The left side wall of an electrophoresis tank's buffer bath also seats the foot of a tall glass column. In mm: X is outward from the tank's centreline, Y rearward from the bath's front, Z up from its floor.

- Cheek: X 117.5, top at Z 63.
- Front wall: Y 0–18, Z 0–63, end at X 104.
- Rear wall: Y 150–160, Z 0–54, end at X 102.5.
- Column, lowered in by hand: edge at X 110, Y 70–97.4 with sheet tolerance, foot at Z 5. Its side clamps start at Z 79.
- Screws press the column rearward, 375 N on this wall at Z 51. A 15 N rearward push at Z 510 must not unseat it.
- Pressure frame: slides on the top, Y 18–66.6.
- Rear cover: 3.2 tongue, underside at Z 54, edge at X 105.2, slides in to Y 97.9.
- TBE buffer 12 deep, 3 kV, up to 55 °C.
- 200 a year.

This wall holds back buffer, seats the column and guides the cover, and must not conduct at 3 kV. Acrylic insulates and can be solvent-cemented. At 200 a year I mill it from 18 mm cast sheet, faced on the inside to 15 mm to fill the space inside the cheek. Sheet sold as 15 mm can be 1.9 mm over or under, more than the side play of the column or the cover.

The recess is 8.5 mm deep, which gives the column 1 mm of side play. Near the top a ramp deepens it by 4 mm over 12 mm to guide the column in; the cheek backs the 2.5 mm left there. A toe stop stands 3 mm ahead of the glass, for sheet tolerance. A round relief clears the column's square rear corner.

The back stop rises to Z 78, just under the clamps. Its flat face ends at Z 75, 24 mm above the screws. That holds 375 x 24 = 9.0 N m, against 15 x (510 - 75) = 6.5 N m from the push.

The cover's groove is 3.5 mm high, for 0.3 mm of play. A 1.5 mm rebate locates the front wall.

The model, in CadQuery:

```python
"""Left wall, lying on its outer face: x is the brief's Y, y is its Z, and z runs inward from the cheek (z = 117.5 - X)."""

import cadquery as cq

GEL_T = 0.4
COLUMN_W = 220
GLASS_T = 5
BASE_W = 255
BASE_H = 90
CHEEK_T = 10
TANK_D = 160
WALL_T = 15
FLOOR_Z = 12
FRONT_T, REBATE = 18, 1.5  # the rebate places the front wall's inner face
INNER_W = BASE_W - 2 * CHEEK_T
TANK_W = INNER_W - 2 * WALL_T
BED_Z = FLOOR_Z + WALL_T
WALL_H = BASE_H - BED_Z
REST_H, TOE_H, TOE_PLAY, SEAT_MOUTH = 5, 15, 3, 7  # the play takes the tolerances of cast sheet and glass
SIDE_PLAY, RAMP_L, RAMP_DEPTH, CUTTER_R, RELIEF_R = 1, 12, 4, 3, 3.5
STOP_H, STOP_L, LEAD_IN = 78, 15, 3  # the back stop stands well above the screws
REAR_H = 54
GROOVE_W = 3.5
GROOVE_DEPTH = 3
RIM_T = 5
BACK_T = 12
GLASS_Y = 70
GEL_Y = GLASS_Y + GLASS_T
SHORT_Y = GEL_Y + GEL_T
RIM_Y = SHORT_Y + GLASS_T
BACK_Y = RIM_Y + RIM_T
REAR_Y = BACK_Y + BACK_T
SEAT_DEPTH = COLUMN_W / 2 + SIDE_PLAY - TANK_W / 2
MOUTH_Y, RAMP_FROM = GLASS_Y - SEAT_MOUTH, WALL_H - RAMP_L


def column_seat():
    """The recess for the column's foot: plate rest below, back stop behind, and a toe stop under the lead-in at the front."""
    toe, top = GLASS_Y - TOE_PLAY, STOP_H + 5
    return (
        cq.Workplane("XY", origin=(0, 0, WALL_T))
        .polyline([(toe, REST_H), (REAR_Y, REST_H), (REAR_Y, top), (MOUTH_Y, top), (MOUTH_Y, RAMP_FROM), (toe, REST_H + TOE_H)])
        .close()
        .extrude(-SEAT_DEPTH)
        .pushPoints([(toe, REST_H + RELIEF_R), (REAR_Y - 2, REST_H + 2)])
        .circle(RELIEF_R)
        .extrude(-SEAT_DEPTH)
    )


stop_end = REAR_Y + LEAD_IN + STOP_L
stop_foot = stop_end + STOP_H - WALL_H
wall = (
    cq.Workplane("XY")
    .polyline([
        (0, 0), (TANK_D, 0), (TANK_D, WALL_H),
        (stop_foot, WALL_H), (stop_end, STOP_H), (REAR_Y + LEAD_IN, STOP_H),
        (REAR_Y, STOP_H - LEAD_IN), (REAR_Y, WALL_H),  # back stop
        (0, WALL_H),
    ])
    .close()
    .extrude(WALL_T)
    .edges("|Z")
    .edges(cq.selectors.BoxSelector((REAR_Y - 1, WALL_H - 1, -1), (stop_foot + 1, WALL_H + 1, WALL_T + 1)))
    .fillet(RELIEF_R)
    .cut(column_seat())
)

# sideways lead-in
ramp_outline = (
    cq.Workplane("XY", origin=((MOUTH_Y + REAR_Y) / 2, RAMP_FROM + RAMP_L, WALL_T - SEAT_DEPTH))
    .rect(REAR_Y - MOUTH_Y - 2 * CUTTER_R, 2 * RAMP_L - 2 * CUTTER_R)
    .offset2D(CUTTER_R)
    .val()
)
ramp = cq.Solid.extrudeLinear(ramp_outline, [], cq.Vector(0, RAMP_L, -RAMP_DEPTH))
wall = wall.cut(cq.Workplane(obj=ramp))

rebate = cq.Workplane("XY", origin=(0, 0, WALL_T - REBATE)).box(FRONT_T, WALL_H, REBATE, centered=False)
groove = (  # for the rear cover
    cq.Workplane("XY", origin=(REAR_Y, REAR_H, WALL_T - GROOVE_DEPTH))
    .box(TANK_D, GROOVE_W, GROOVE_DEPTH, centered=False)
)

result = wall.cut(rebate).cut(groove)
```
